- Covers a drone motor's speed controller and carries the motor on top.
- Datum: rotor axis at the case's open underside; x outward along the arm.
- Below: a flat plate, x −90 to 42, 64 wide. M4 screws come up at x −48 and 30, y ±27.5.
- Above: the motor's 58 mm foot stands at height 18, on four M4 screws at ±17, ±17, put in from below. A 102 mm ring turns from 7 above that height.
- Inside: potted controller x −83 to 6, 42 wide, 11 high; two capacitors, 10.5 in diameter and 38 long, lie across at x −77.5 and −66.5, tops at 21.3.
- Three 5.5 mm leads rise to the motor at x −40.
- Loads: 260 N up, 11 N·m about the axis.
- Spray, washing, heat from the controller.
- 8,000 a year.

This box is a cover and a structural part at once: all the rotor's lift passes through it. Die-cast A380 gives stiffness, sheds heat and suits 8,000 a year; it is tumbled and powder-coated against spray.

The main box is 132 × 64 × 18, with 3 mm walls and 2° of draft. Its roof takes the motor's foot. The lift pulls on the four motor screws, 65 N each, and the 3 mm roof carries it over the 11.5 to the side walls: 750 N·mm on a strip 23 wide gives 22 MPa, against a yield of about 160. Four bosses merge with those walls from roof to rim and take the M4 screws from below.

The capacitors are taller than the box, so a hump rises 11 at the inner end only. It stops at x −56, which leaves more than 5 to the spinning ring.

Motor screw holes and the 17 mm lead hole, sized for a grommet, are cast in the draw direction. They widen downward by 1° a side, because the casting would shrink on to straight pins and drag as the core pulls out. Through the 3 mm roof this opens each by 0.1 at the underside, where the screw heads and the grommet's lip still cover it. Only the bosses are drilled and tapped afterwards. The underside is fully open, so the core pulls straight out. Nothing seals the rim or the gaps between the leads: water can get in, and the controller's potting has to keep it out of the electronics.

The part in build123d (millimetres):

```python
"""Controller case."""

import functools
import math
from build123d import *

DRAFT = 1.0
SIDES = (1, -1)
CLAMP_TO = 42
CASE_FROM = -90
CASE_W = 64
CASE_H = 18
CASE_WALL = 3
HUMP_L = 32
HUMP_RISE = 11
CASE_SCREWS = [(x, s * 27.5) for x in (-48, 30) for s in SIDES]
PHASE_WAY = -40
PHASE_WAY_D = 17
BASE_BOLT = 17


def tan(degrees):
    return math.tan(math.radians(degrees))


def facing(at, along):
    """A place whose Z points along the given way."""
    return Location(Plane(origin=at, z_dir=along))


def rod(a, b, d, d_end=None):
    """A cylinder or cone from a to b."""
    a, b = Vector(a), Vector(b)
    plane = Plane(origin=a, z_dir=b - a)
    if d_end is None:
        return Solid.make_cylinder(d / 2, (b - a).length, plane)
    return Solid.make_cone(d / 2, d_end / 2, (b - a).length, plane)


def drafted(a, b, d, draft=DRAFT):
    """A boss or core pin of diameter d at a, which narrows toward b (widens, with a negative draft)."""
    return rod(a, b, d, d - 2 * tan(draft) * (Vector(b) - Vector(a)).length)


def turned(profile):
    """Revolves a profile of (radius, z) about Z."""
    with BuildSketch(Plane.XZ) as section:
        with BuildLine():
            Polyline(*profile, close=True)
        make_face()
    return Solid.revolve(section.sketch.face(), 360, Axis.Z)


def hole(at, along, d, depth, **more):
    """A drilled hole; `more` gives tap, tap_depth, ream or countersink."""
    return {"at": tuple(Vector(at)), "along": tuple(Vector(along).normalized()), "d": d, "depth": depth, **more}


def drill(holes):
    """Cuts the holes from the piece that is being built; a thread stands at its major diameter."""
    for h in holes:
        at, along, r = Vector(h["at"]), Vector(h["along"]), h.get("ream", h["d"]) / 2
        bit = turned([(0, -0.5), (r, -0.5), (r, h["depth"]), (0, h["depth"] + r / tan(59))])
        add(bit.moved(facing(at, along)), mode=Mode.SUBTRACT)
        if "tap" in h:
            add(rod(at - along * 0.5, at + along * h["tap_depth"], h["tap"]), mode=Mode.SUBTRACT)
        if "countersink" in h:
            add(rod(at - along * 0.5, at + along * h["countersink"] / 2, h["countersink"] + 1, 0), mode=Mode.SUBTRACT)


def cut(*solids):
    add(list(solids), mode=Mode.SUBTRACT)


MOTOR_SCREWS = [(s * BASE_BOLT, t * BASE_BOLT) for s in SIDES for t in SIDES]
CASE_HOLES = [hole((x, y, 0), (0, 0, 1), 3.3, 13.5, tap=4, tap_depth=11.5) for x, y in CASE_SCREWS]


@functools.cache
def case_skin(wall=0.0):
    """A flat box with a hump for the controller's capacitors."""
    with BuildPart() as body:
        for x0, x1, w, h, edge in ((CASE_FROM, CLAMP_TO, CASE_W, CASE_H, 1.5), (CASE_FROM + 2, CASE_FROM + HUMP_L + 2, CASE_W - 5, CASE_H + HUMP_RISE, 5.5)):
            with BuildSketch() as plan:
                with Locations(((x0 + x1) / 2, 0)):
                    RectangleRounded(x1 - x0 - 2 * wall, w - 2 * wall, 8 - wall)
            box = extrude(plan.sketch, h - wall, taper=2, mode=Mode.PRIVATE)
            add(box.fillet(max(edge - wall, 1), box.edges().group_by(Axis.Z)[-1]))
    return body.part


def case_room():
    return case_skin(CASE_WALL).cut(*[drafted((x, y, -1), (x, y, CASE_H), 8.4, -2) for x, y in CASE_SCREWS])


drilled = True

with BuildPart() as part:
    add(case_skin())
    cut(case_room())
    # cast by pins on the core, so these holes widen downward
    cut(*[drafted((x, y, CASE_H + 1), (x, y, CASE_H - 5), 4.5, -DRAFT) for x, y in MOTOR_SCREWS],
        drafted((PHASE_WAY, 0, CASE_H + 1), (PHASE_WAY, 0, CASE_H - 5), PHASE_WAY_D, -DRAFT))
    if drilled:
        drill(CASE_HOLES)

result = part.part
```
